The stopper on the drain of a small hand-cranked washer. It is pulled at every change of water and must not get lost.

What it fits, in mm from the outlet's open end:
- a stiff PP tube, 15 inside and 17 outside;
- a collar round the tube, 19.4 across, from 25 to 29 behind the end;
- behind the collar the tube thickens slowly, from 17 to 18.5 over the next 87.

What it must do:
- hold back water at 0.03 bar without dripping, at up to 50 °C, with detergent;
- come out with wet fingers, by a straight pull of about 6, and then swing aside out of the stream;
- stay on the tube when open, and go on without tools.

Quantity: 50,000 a year.

Stopper, tether and ring are one LDPE moulding, soft enough to seal, to bend at every use and to stretch over the collar.

The plug is hollow, with a wall of about 1.3 mm, and 15.3 mm across, so the 15 mm bore squeezes it all round. The water pushes with only 0.003 N/mm² × 177 mm² = 0.5 N, which that grip holds easily. A tapered nose leads it in. A rim, 4 mm deep, goes over the tube's end.

The head is 1.6 mm thick, with four lobes that stand out to 25 mm across for wet fingers.

The ring's bore is 18.2 mm: it stretches by 1.2 mm over the collar and then hangs loose behind it. With the cap seated it lies 35 mm back, which leaves the 6 mm that the plug needs to come out. The tether, 7 mm wide and 1 mm thick, is bowed outward by 5 mm, so it stands well clear of the collar and bends readily.

The model, in FreeCAD:

```python
"""Hose cap."""

import FreeCAD as App
import Part
from FreeCAD import Vector
from math import hypot, radians, tan

DRAFT = 0.6  # degrees on ribs, bosses and bores
OUTLET_D = 17
OUTLET_BORE = 15
CAP_D = 21
CAP_T = 1.6
CAP_LOBES = 4
CAP_LOBE_R = 5
CAP_LOBE_AT = 7.5
CAP_RIM_H = 4
TETHER_L, TETHER_W, TETHER_T, TETHER_BOW, RING_D = 35, 7, 1, 5, 24
PLUG_L, PLUG_T, PLUG_SQUEEZE, PLUG_NOSE = 5.5, 1.3, 0.15, 1.5


def lean(height, angle=DRAFT):
    return abs(height) * tan(radians(angle))


def cone(d, z0, z1, draft=DRAFT):
    """A boss or a bore, d across at z0, which narrows by its draft toward z1."""
    return Part.makeCone(
        d / 2, d / 2 - lean(z1 - z0, draft), abs(z1 - z0),
        Vector(0, 0, z0), Vector(0, 0, z1 - z0),
    )


def ring_bore(top=-TETHER_L):
    return cone(OUTLET_D + 1.2, -TETHER_L - CAP_T, top)


r, x = OUTLET_BORE / 2 + PLUG_SQUEEZE, RING_D / 2 - CAP_T

lobe = Part.makeCylinder(CAP_LOBE_R, CAP_T, Vector(CAP_LOBE_AT, 0, 0))
lobes = [
    lobe.rotated(Vector(0, 0, 0), Vector(0, 0, 1), i * 360 / CAP_LOBES)
    for i in range(CAP_LOBES)
]
head = Part.makeCylinder(CAP_D / 2, CAP_T).fuse(lobes).removeSplitter()
# The inner corners between the lobes and the disc
corners = [
    e for e in head.Edges
    if e.BoundBox.ZLength > CAP_T / 2
    and hypot(e.CenterOfMass.x, e.CenterOfMass.y) < CAP_D / 2 + 0.1
]
head = head.makeFillet(CAP_LOBE_R - 1, corners)

# A short rim goes over the outlet's end
rim = Part.makeCylinder(OUTLET_D / 2 + 1.3, CAP_RIM_H, Vector(0, 0, -CAP_RIM_H)).cut(ring_bore(0))

# The hollow plug has a tapered nose, and presses into the outlet's bore
profile = Part.makePolygon([
    Vector(r - 0.6, 0, -PLUG_L),
    Vector(r - lean(PLUG_L - PLUG_NOSE), 0, PLUG_NOSE - PLUG_L),
    Vector(r, 0, 0),
    Vector(r - PLUG_T - 0.1, 0, 0),
    Vector(r - PLUG_T, 0, -PLUG_L),
    Vector(r - 0.6, 0, -PLUG_L),
])
plug = Part.Face(profile).revolve(Vector(0, 0, 0), Vector(0, 0, 1), 360)

# The ring behind the outlet's collar, and the bowed tether
ring = cone(RING_D, -TETHER_L, -TETHER_L - CAP_T, 2).cut(ring_bore())

half = (TETHER_L + CAP_T) / 2
bow_r = (half**2 + TETHER_BOW**2) / (2 * TETHER_BOW)
bow_x = x + TETHER_BOW - bow_r  # centre of the bow


def bow_point(side, offset):
    """A point on the bow's top end (1), middle (0) or bottom end (-1), offset outward."""
    k = (bow_r + offset) / bow_r
    across = bow_r if side == 0 else x - bow_x
    return Vector(bow_x + across * k, -TETHER_W / 2, -TETHER_L / 2 + side * half * k)


t = TETHER_T / 2
outline = Part.Wire([
    Part.Arc(bow_point(1, t), bow_point(0, t), bow_point(-1, t)).toShape(),
    Part.makeLine(bow_point(-1, t), bow_point(-1, -t)),
    Part.Arc(bow_point(-1, -t), bow_point(0, -t), bow_point(1, -t)).toShape(),
    Part.makeLine(bow_point(1, -t), bow_point(1, t)),
])
tether = Part.Face(outline).extrude(Vector(0, TETHER_W, 0))

result = head.fuse([rim, plug, ring, tether]).removeSplitter()
Part.show(result)
```
